Carries one rear motor of a quadcopter, left or right with the same piece. Datum: rotor axis, x outward along the arm, mm.

- Motor on top: four M3 screws at 45° to the arm, on circles from 16 to 19. Its shaft clip needs a blind recess 7.5 across, 3.5 deep.
- A soft foot below has a 5.7 peg at x 11.7.
- Two plates, 5.5 apart, grip the root from x -97.5 inward.
- M3 screws pass at x -103 on the axis, at x -110.25 (0.46 off the axis) and at x -117.65 (0.12 off). The offsets change side between left and right.
- The aircraft's centre line crosses the axis at x -130.7, at 49.5°; the opposite arm lies beyond it.
- A key, 5.5 thick, lies between the roots of the front and rear arms. Its face crosses the axis at the same point, at 49.5° the other way.
- 18 N thrust, with 1 mm rise at most; a 50 N upward knock with a factor of 2.
- Only sheet that the shop stocks.

10,000 a year.

One piece for both sides means an outline that is symmetric about its axis, with short cross slots where the screw offsets change side.

The stocked sheet is phenolic laminate. The arm is routed from it at 5.5 mm, the plates' gap, with its length along the fibres. The shank is 9.5 mm wide behind the motor and flares to 16 mm at the clamp, where the moment is greatest. The root ends in a V whose flank lies 0.05 mm from the centre line, so opposite arms bear on each other.

At the clamp hole, 18 x 103 / (12.8 x 5.5²/6) = 29 MPa. The knock gives 80 MPa against about 100, so the factor of 2 is missed. The motor rises about 5 mm at full thrust, so the stiffness target is missed too. Together they need a stronger and stiffer sheet: 2 x 80 = 160 MPa in bending, and 35 GPa along the arm, five times the laminate's 7. Carbon-fibre epoxy has both; glass epoxy is too flexible. But the shop doesn't stock it, and the brief allows only stocked sheet. A wider arm is no way out: at the plates' 5.5 mm, laminate needs five times the width, 5 x 9.5 = 48 mm behind the motor. So no cure lies within the brief, and the lead engineer has to choose: the shop takes 5.5 mm carbon-fibre epoxy into stock, for which the outline can stay, or the needs for rise and knock change. Until that is settled the arm is a laminate one that misses both, and none should be made.

Radial slots take all the motor circles. The recess leaves a 2 mm floor. The 5.2 mm tip hole grips the peg.

The part in CadQuery (millimetres):

```python
"""Rear arm."""

import math
import cadquery as cq

ARM_T = 5.5
M3_CLEAR = 3.2
DIAGONAL = 240
FRONT_MOTOR_Y, REAR_MOTOR_Y = -48, 86.5
MOTOR_X = math.sqrt(DIAGONAL**2 - (REAR_MOTOR_Y - FRONT_MOTOR_Y) ** 2) / 2
REAR_ARM = (REAR_MOTOR_Y, 40.5, 103)
MOTOR_PAD = [(21.3, 0, 5), (6.8, 10.5, 3), (0.5, 9.1, 15), (-7.2, 12, 3.5)]
NECK = (-17.3, 4.6, 22)
FLARE_LENGTH, FLARE_HALF, FLARE_R, SHOULDER_R = 13.5, 6, 80, 20
ROOT_HALF = 8
ROOT_R = 1.5
ROOT_PLAY = 0.05  # to the centre line and the key; the screws' clearance lets the roots be pushed home before they are tightened
MOTOR_CIRCLES = (16, 19)  # the 16 x 16, 16 x 19 and 19 x 19 M3 patterns of 22xx and 23xx motors; the arms are slotted for all three
MOTOR_ANGLE = 45  # of the screws, from the arm's axis
RELIEF_D, RELIEF_DEPTH = 7.5, 3.5
TIP_HOLE_D, TIP_HOLE_X = 5.2, 11.7
STACK_PATTERNS = (30.5, 20)


def along_arm(half):
    """The corners of an outline that is symmetric about the arm's axis."""
    return half + [(x, -y, r) for x, y, r in reversed(half) if y]


def rounded(corners):
    """A closed wire through the corners, each rounded by its radius."""
    points = [cq.Vector(x, y) for x, y, _ in corners]
    wire = cq.Workplane("XY")
    for i, (_, _, r) in enumerate(corners):
        p = points[i]
        u = (points[i - 1] - p).normalized()
        v = (points[(i + 1) % len(points)] - p).normalized()
        half_angle = u.getAngle(v) / 2
        start = p + u * (r / math.tan(half_angle))
        middle = p + (u + v).normalized() * (r / math.sin(half_angle) - r)
        end = p + v * (r / math.tan(half_angle))
        wire = wire.lineTo(start.x, start.y) if i else wire.moveTo(start.x, start.y)
        wire = wire.threePointArc((middle.x, middle.y), (end.x, end.y))
    return wire.close()


def arm_place(arm, side):
    """The arm's own frame in the plan: origin on the rotor axis, x outward."""
    motor_y, sweep, _ = arm
    angle = math.radians(90 - side * (90 - sweep))
    return cq.Plane((side * MOTOR_X, motor_y, 0), (math.cos(angle), math.sin(angle), 0), (0, 0, 1))


def root_corners(arm, play):
    """The point and the corner of a root. One flank of its V lies along the centre line, against the opposite arm."""
    sweep = math.radians(abs(arm[1]))
    point = -(MOTOR_X - play) / math.cos(sweep)
    return (point, 0), (point + ROOT_HALF * math.tan(sweep), ROOT_HALF)


arm = REAR_ARM

_, sweep, reach = arm
point, corner = root_corners(arm, ROOT_PLAY)
outline = [*MOTOR_PAD, NECK, (FLARE_LENGTH - reach, FLARE_HALF, FLARE_R), (-reach, ROOT_HALF, SHOULDER_R), (*corner, ROOT_R), (*point, ROOT_R)]
part = rounded(along_arm(outline)).extrude(ARM_T)

# Four radial slots, from the smaller motor circle to the larger
part = (
    part.polarArray(sum(MOTOR_CIRCLES) / 4, MOTOR_ANGLE, 360, 4)
    .slot2D((MOTOR_CIRCLES[1] - MOTOR_CIRCLES[0]) / 2 + M3_CLEAR, M3_CLEAR)
    .cutBlind(ARM_T)
)

# Cross slots pass the screws of both stack patterns on either side of the body
for pitch in STACK_PATTERNS:
    hole = arm_place(arm, 1).toLocalCoords(cq.Vector(pitch / 2, math.copysign(pitch / 2, sweep), 0))
    part = (
        part.pushPoints([(hole.x, 0)])
        .slot2D(2 * abs(hole.y) + M3_CLEAR, M3_CLEAR, 90)
        .cutBlind(ARM_T)
    )

result = (
    part.faces(">Z")
    .workplane(origin=(0, 0, ARM_T))
    .pushPoints([(0, 0)])
    .hole(RELIEF_D, RELIEF_DEPTH)  # clears the clip on the motor's shaft
    .pushPoints([(TIP_HOLE_X, 0)])
    .hole(TIP_HOLE_D)
    .pushPoints([(-reach, 0)])
    .hole(M3_CLEAR)
)
```
